Two identical cranks, one 32.05 mm above the other, mesh 1:1 and lift the two sets of legs of a toy robot; this part is the geared half of each. Positions count along the crank axis from the middle of the stems that it moves. The inner stem is 4 mm thick with a 4.11 mm eye, and the outer one reaches 3.4 mm each way with a 6.12 mm eye; both need a 4 mm throw. A 10-tooth, module 0.5 pinion, shifted by 0.35, drives one crank from 18.68 mm away, with its teeth at 5.2 to 9.4 mm. The bearing is a 4.11 mm bore from 9.2 to 13.6 mm. Beyond the stems, a second half-crank offers a 2.77 mm square hole from -2.1 to -6.3 mm, and its bearing is centred at -8 mm. The drive gives 0.045 N m at 72 rpm, and up to 0.125 N m before its clutch slips. A stem presses with 40 N, or 79 N if someone leans on the toy mid-stride. Both cranks must be set pointing the same way without measuring. The yearly need is 200,000.

Gear, journal and the crank pin's seat are one acetal moulding, so nothing has to be aligned between them. The gear has 64 teeth at module 0.5 and is 3.2 mm wide; behind the rim it thins to a 1.3 mm web.

The pin steps down as it passes the stems. A 6 mm shoulder carries the outer stem's eye, and a 4 x 12 mm steel dowel pin carries the inner stem. The dowel is pressed 3.9 mm deep into a 3.97 mm hole here, up to its floor, and then as deep into the other half-crank, whose own bearing sets its angle. One small cored hole thins the crank web, and another lets the air out from behind the dowel.

Two 1.6 mm holes lie 12 mm from the axis, square to the throw. With both cranks pointing forward, all four holes stand in one line, and pins in the press tool hold them there.

The pin is steel because of the 79 N. An acetal pin with a 2.8 mm square end, to fit the hole that the other half-crank offers, would see at least 46.4 N x 5.9 mm / 3.66 mm³ = 75 MPa at the square's root, above acetal's yield of about 65. The steel sees at most 46.4 N x 8 mm / 6.28 mm³ = 59 MPa, which it bears easily. The dowel's end is chamfered over 0.6 to 0.7 mm, so its hole here holds it over 3.2 mm and sees 32.6 N / 12.8 mm² + 6 x 32.6 N x 7.7 mm / 41 mm³ = 39 MPa, still below the yield. The shoulder's thin wall is needed for that: it takes about 100 N, which shears it with at most 2 x 100 N / 16 mm² = 13 MPa. The heavier case is met.

The other half-crank's designer is asked for a 3.97 mm round hole, 4 mm from the axis and right through from -2.1 to -6.3 mm, in place of the square one.

CAD program (build123d, mm):

```python
"""Crank gear. Half a crankshaft: a steel dowel pin passes through the stems, and is pressed into this half and into the crank cheek."""

import math
from contextlib import contextmanager
from build123d import *

CUT = Mode.SUBTRACT
DRAFT = 1
FINE = 0.8
PLAY = 0.1
LEAD_IN = 0.5
THROW = 4
MODULE = 0.5
CRANK_TEETH = 64
CRANK_FACE = 5.9
CRANK_WIDTH = 3.2
CRANK_PIN, CRANK_SHOULDER, JOURNAL, JOURNAL_ENDS = 4, 6, 4, (-9.6, 13.6)
DOWEL_BORE, DOWEL_DEPTH = CRANK_PIN - 0.03, 3.9  # the crank pin is a 4 x 12 steel dowel pin, pressed in so deep
ROD_FLATS = 4
STEM_HALF = 3.4


def polar(r, angle, at=(0, 0)):
    return at[0] + r * math.cos(math.radians(angle)), at[1] + r * math.sin(math.radians(angle))


def slope(angle):
    return math.tan(math.radians(angle))


@contextmanager
def drawn(z0, z1, mode=Mode.ADD, draft=DRAFT, plane=Plane.XY, corner=0):
    """A sketch at z0, extruded to z1; it narrows on the way by the draft. corner: the radius round its far end, which is a pocket's floor."""
    with BuildSketch(plane.offset(z0)) as sketch:
        yield sketch
    way = plane.z_dir * math.copysign(1, z1 - z0)
    solids = [Solid.extrude(face, way * abs(z1 - z0)) for face in sketch.sketch.faces()]
    if draft:
        neutral = Plane(plane.offset(z0).origin, z_dir=way)
        solids = [s.draft([f for f in s.faces() if abs(f.normal_at().dot(way)) < 0.5], neutral, draft) for s in solids]
    add([eased(s, corner, way) for s in solids] if corner else solids, mode=mode)


def eased(solid, r, way):
    """Rounds the edges of the face that lies furthest along that way."""
    return solid.fillet(r, solid.faces().sort_by(Axis((0, 0, 0), way))[-1].edges())


def peg(d, z0, z1, *places, mode=Mode.ADD, draft=FINE, plane=Plane.XY):
    """Round pegs or holes, d across at z0, that narrow toward z1 by the draft (or widen, if it is negative)."""
    way, high = plane.z_dir * math.copysign(1, z1 - z0), abs(z1 - z0)
    seats = [Plane(plane.from_local_coords((x, y, z0)), x_dir=plane.x_dir * 0.6 + plane.y_dir * 0.8, z_dir=way) for x, y in places or [(0, 0)]]
    add([Solid.make_cone(d / 2, d / 2 - high * slope(draft), high, s) if draft else Solid.make_cylinder(d / 2, high, s) for s in seats], mode=mode)


def hole(d, z0, z1, *places, draft=0, plane=Plane.XY):
    peg(d, z0, z1, *places, mode=CUT, draft=draft, plane=plane)


def spigot(d, z0, z1, *places, draft=0, size=LEAD_IN, plane=Plane.XY):
    """Pegs that end in a chamfer."""
    neck = z1 - math.copysign(size, z1 - z0)
    peg(d, z0, neck, *places, draft=draft, plane=plane)
    peg(d - 2 * abs(neck - z0) * slope(draft), neck, z1, *places, draft=45, plane=plane)


def prism(face, z0, z1, plane=Plane.XY):
    return Solid.extrude(plane.offset(z0) * face, plane.z_dir * (z1 - z0))


def tooth_angle(module, teeth, shift, r):
    """Half the angle that an involute tooth spans at that radius; pressure angle 20 degrees."""
    base, alpha = module * teeth / 2 * math.cos(math.radians(20)), math.radians(20)
    at = math.acos(min(base / r, 1))
    return (math.pi / 2 + 2 * shift * math.tan(alpha) - 0.07) / teeth + math.tan(alpha) - alpha - math.tan(at) + at


def gear(teeth, shift=0, module=MODULE, phase=0, tip=None):
    """A spur gear's outline, with a tooth on X. The wheels' teeth are long, so that they stay in mesh with the shafts 0.2 too far apart."""
    root, tip = module * (teeth / 2 + shift - 1.35), tip or module * (teeth / 2 + shift + (0.8 if shift else 1.1))
    foot = max(root, module * teeth / 2 * math.cos(math.radians(20)))
    flank = [(r, math.degrees(tooth_angle(module, teeth, shift, r))) for r in (foot, (foot + tip) / 2, tip)]
    edges = []
    for k in range(teeth):
        at = phase + 360 * k / teeth
        up, down = ([polar(r, at + way * a) for r, a in flank] for way in (-1, 1))
        edges += [Edge.make_three_point_arc(*up), Edge.make_line(up[2], down[2]), Edge.make_three_point_arc(*down[::-1])]
        following = polar(foot, at + 360 / teeth - flank[0][1])
        gap = [down[0], polar(root, at + flank[0][1]), polar(root, at + 360 / teeth - flank[0][1]), following] if foot > root else [down[0], following]
        edges += [Edge.make_line(a, b) for a, b in zip(gap, gap[1:])]
    return Face(Wire(edges))


def crank_web(z0, z1, shoulder):
    """One web of a crank, and the shoulder on it that carries the outer stem."""
    with drawn(z0, z1):
        with Locations((THROW / 2, 0)):
            SlotCenterToCenter(THROW, CRANK_SHOULDER + 1.2)
    spigot(CRANK_SHOULDER, z1, shoulder, (THROW, 0), size=0.3)


back, shoulder = CRANK_FACE + CRANK_WIDTH, ROD_FLATS / 2 + PLAY
with BuildPart() as crank:
    add(prism(gear(CRANK_TEETH, phase=90 / CRANK_TEETH), CRANK_FACE, back))
    with drawn(back, CRANK_FACE + 1.3, CUT, 0):
        Circle(13.8)
        Circle(3.2, mode=CUT)
    spigot(JOURNAL, back, JOURNAL_ENDS[1])
    crank_web(CRANK_FACE, STEM_HALF + PLAY, shoulder)
    hole(DOWEL_BORE, shoulder, shoulder + DOWEL_DEPTH, (THROW, 0))
    hole(1.8, STEM_HALF, back - 0.6, (-0.4, 0), draft=FINE)
    hole(2, back, STEM_HALF + PLAY, (THROW + 0.4, 0), draft=FINE)  # lets the air out from behind the dowel
    hole(1.6, CRANK_FACE, back, (0, 12), (0, -12))  # timing holes: all four stand in one line when both cranks point forward

result = crank.part
```
